A 30 t welding positioner has an upper frame bolted to a base. This part joins the frame's two side feet across the front and sits on the base's front cross beam. Positions are across from the machine's middle and back from the tilt axis.

- The side feet are 20 mm thick. They end at 860 mm on each side and start 855 mm back.
- The cross beam's flat top is 200 mm wide, centred 980 mm back. It has three M30 bolts at −720, 0 and 720 mm, all 925 mm back, with 68 mm washers on top.
- A 6 mm deck sill stands on this part, its front face 990 mm back, level with the side feet's tops.
- The 294 kN payload hangs up to 1,330 mm ahead of the axis, so it presses this edge down and lifts the frame's rear.
- Indoor welding shop; six a year.

The side feet and the sill fix the top level, so I use 20 mm S355 plate, laser-cut and welded between the feet. It measures 1,720 by 245 mm and starts flush with them at 855 mm.

That depth covers the 200 mm beam top, with 25 mm over in front and 20 mm behind. The sill therefore has solid plate on both sides for its weld.

The three bolt holes are 33 mm, which gives an M30 bolt 3 mm of freedom when a welded frame is lowered on a welded base. Each washer keeps 36 mm from the front edge and 31 mm from the sill, so a socket fits over the nut. The payload presses this edge down, so the three bolts mainly keep the joint closed. The plate needs no ribs.

The model, in CadQuery:

```python
"""Front foot."""

import cadquery as cq

CLEAR = {4: 4.5, 5: 5.5, 6: 6.6, 8: 9, 10: 11, 12: 13.5, 16: 17.5, 20: 22, 24: 26, 30: 33}
CROSS_YS = (980, 2520)
CROSS_BOLT_OFF, CROSS_BOLT_XS = 55, (-720, 0, 720)
FRONT_BOLT_Y = CROSS_YS[0] - CROSS_BOLT_OFF
FOOT_T, FOOT_Y0, FOOT_X0 = 20, 855, 860
FRONT_FOOT_Y1 = 1100


foot = (
    cq.Workplane("XY")
    .moveTo(0, (FOOT_Y0 + FRONT_FOOT_Y1) / 2)
    .rect(2 * FOOT_X0, FRONT_FOOT_Y1 - FOOT_Y0)
    .extrude(FOOT_T)
    .faces(">Z")
    .workplane(origin=(0, 0, FOOT_T))
    .pushPoints([(x, FRONT_BOLT_Y) for x in CROSS_BOLT_XS])
    .hole(CLEAR[30])
)

result = foot
```
